- Fills the space between a mower's wheel drum and its hollow rubber tyre, and drives the tyre.
- Z runs outward from the hub's inner face.
- The drum is 96 mm across and tapers slightly outward. Its 122 mm flange ends at Z 8.5.
- Six M4 x 80 screws run beside the drum on a 53 mm radius into that flange. They draw an outer ring down to Z 80, and this part takes the clamping force.
- Tyre: inside the tread, 82.05 mm radius at Z 4.5, falling to 81.5 at Z 56. Its outer bead is 2.3 thick with its face at Z 80, its hole 117.2 mm, with 12 notches 1.8 wide out to a 61.2 radius. The ring presses on this bead.
- 150 N on the tread, 5 N m peak torque.
- Wet grass, stones, frost.
- 60,000 a year.

Two diameters have to be joined: the screws near the drum and the tread 30 mm further out. Glass-filled PA6 is stiff enough for two thin sleeves on a dished flange, which draw straight out of a mould.

The inner sleeve runs from the drum's flange to Z 80. With a pair of ribs beside each screw it forms the column that the screws clamp, so the rubber doesn't carry their preload.

The outer sleeve supports the tread up to Z 56. It is about 0.65 mm larger in radius than the tyre, which is stretched over it and sits against a lip at Z 4.5.

Twelve ribs on the inner sleeve enter the bead's notches. At 5 N m they share 5 / 0.06 = 83 N, or 7 N each. Twelve shorter ribs between them stop at Z 78.2 and support the bead from behind, so the ring squeezes its 2.3 mm by 0.5. The inside corners are rounded, as the wheel takes knocks.

The part in CadQuery (millimetres):

```python
"""Rear rim. Two sleeves on a dished flange: one round the drum, one under the tread."""

import math
import cadquery as cq

WHEEL_R = 88
FLANGE_Z = (2, 8.5)
WHEEL_SCREW_R = 53
WHEEL_SCREW_Z = 82.5
TYRE_WALL = 2.3
LUG_H = 4
BEAD_SQUEEZE = 0.5
TYRE_STRETCH = 0.6
BEAD_KEYS, BEAD_KEY_R = 12, 61  # ribs of the rim drive the tyre through notches in its bead
THIN_ROOT_R = 1.2
RIB_ROOT_R = 0.8
SIDES = (1, -1)  # left, right


def tan(angle):
    return math.tan(math.radians(angle))


def around(rib, count, start=0):
    """Copies of a rib, evenly spaced about Z."""
    return [rib.rotate((0, 0, 0), (0, 0, 1), start + 360 * k / count).solids().val() for k in range(count)]


def section(corners):
    """A half section (radius, z) to revolve about Z; a third number rounds the corner. The first corner is sharp."""
    spots = [cq.Vector(c[0], c[1], 0) for c in corners]
    wire = cq.Workplane("XZ").moveTo(spots[0].x, spots[0].y)
    for k in range(1, len(corners)):
        tip = spots[k]
        if len(corners[k]) < 3:
            wire = wire.lineTo(tip.x, tip.y)
            continue
        u, v = (tip - spots[k - 1]).normalized(), (spots[(k + 1) % len(spots)] - tip).normalized()
        radius, turn = corners[k][2], u.getAngle(v)
        leg = radius * math.tan(turn / 2)
        first, last = tip - u * leg, tip + v * leg
        middle = tip + (v - u).normalized() * (radius * (1 / math.cos(turn / 2) - 1))
        wire = wire.lineTo(first.x, first.y).threePointArc((middle.x, middle.y), (last.x, last.y))
    return wire.close()


def tapered(foot, top, z0, z1):
    """A rib with flat sides between two rectangles (x0, x1, y0, y1), foot at z0 and top at z1."""
    side = (
        cq.Workplane("XZ")
        .polyline([(foot[0], z0), (foot[1], z0), (top[1], z1), (top[0], z1)])
        .close()
        .extrude(10, both=True)
    )
    front = (
        cq.Workplane("YZ")
        .polyline([(foot[2], z0), (foot[3], z0), (top[3], z1), (top[2], z1)])
        .close()
        .extrude(WHEEL_R)
    )
    return side.intersect(front)


def add_ribs(body, ribs):
    """Join ribs to the body and round their roots, but not their tops."""
    ribs = cq.Compound.makeCompound(ribs)
    base = body.val()

    def is_root(edge):
        middle = cq.Vertex.makeVertex(*edge.positionAt(0.5).toTuple())
        return middle.Z < end - TYRE_WALL and ribs.distance(middle) < 1e-3 and base.distance(middle) < 1e-3

    return body.union(ribs).edges().filter(is_root).fillet(RIB_ROOT_R)


start, end, seat = FLANGE_Z[1], WHEEL_SCREW_Z - 2.5, WHEEL_R - LUG_H - TYRE_WALL + TYRE_STRETCH
key = tapered((57.6, 62.2, -1.5, 1.5), (57.6, BEAD_KEY_R, -0.8, 0.8), start + 2, end)
rest = tapered((57.6, 62.2, -1.3, 1.3), (57.6, 61.5, -0.7, 0.7), start + 2, end - TYRE_WALL + BEAD_SQUEEZE)

rim = section([
    (46, start), (62, start, THIN_ROOT_R), (64, 2, THIN_ROOT_R + 2.5), (seat + 1.4, 2),
    (seat + 1.3, 4.5), (seat + 0.4, 4.5), (seat - 0.15, 56), (seat - 1.8, 56),
    (seat - 2.4, 4.5, THIN_ROOT_R), (66, 4.5, THIN_ROOT_R), (64, start + 2.5, THIN_ROOT_R),
    (59, start + 2.5, THIN_ROOT_R), (58.2, end), (56.2, end), (55.4, start + 2.5, THIN_ROOT_R),
    (46, start + 2.5),
]).revolve(360, (0, 0, 0), (0, 1, 0))

ribs = []
for s in SIDES:
    rib = tapered((49, 57.2, s * 2.2, s * 5.2), (49.8, 57.2, s * 2.9, s * 4.5), start + 2, end)
    ribs += around(rib, 6)
rim = add_ribs(rim, ribs)
rim = add_ribs(rim, around(key, BEAD_KEYS) + around(rest, BEAD_KEYS, 180 / BEAD_KEYS))

bore = cq.Solid.makeCone(96.8 / 2, 96.8 / 2 + 4 * tan(2), 4, cq.Vector(0, 0, start))
screws = (
    cq.Workplane("XY", origin=(0, 0, start - 1))
    .polarArray(WHEEL_SCREW_R, 0, 360, 6)
    .circle(4.3 / 2)
    .extrude(5)
)

result = rim.cut(cq.Workplane(obj=bore)).cut(screws)
```
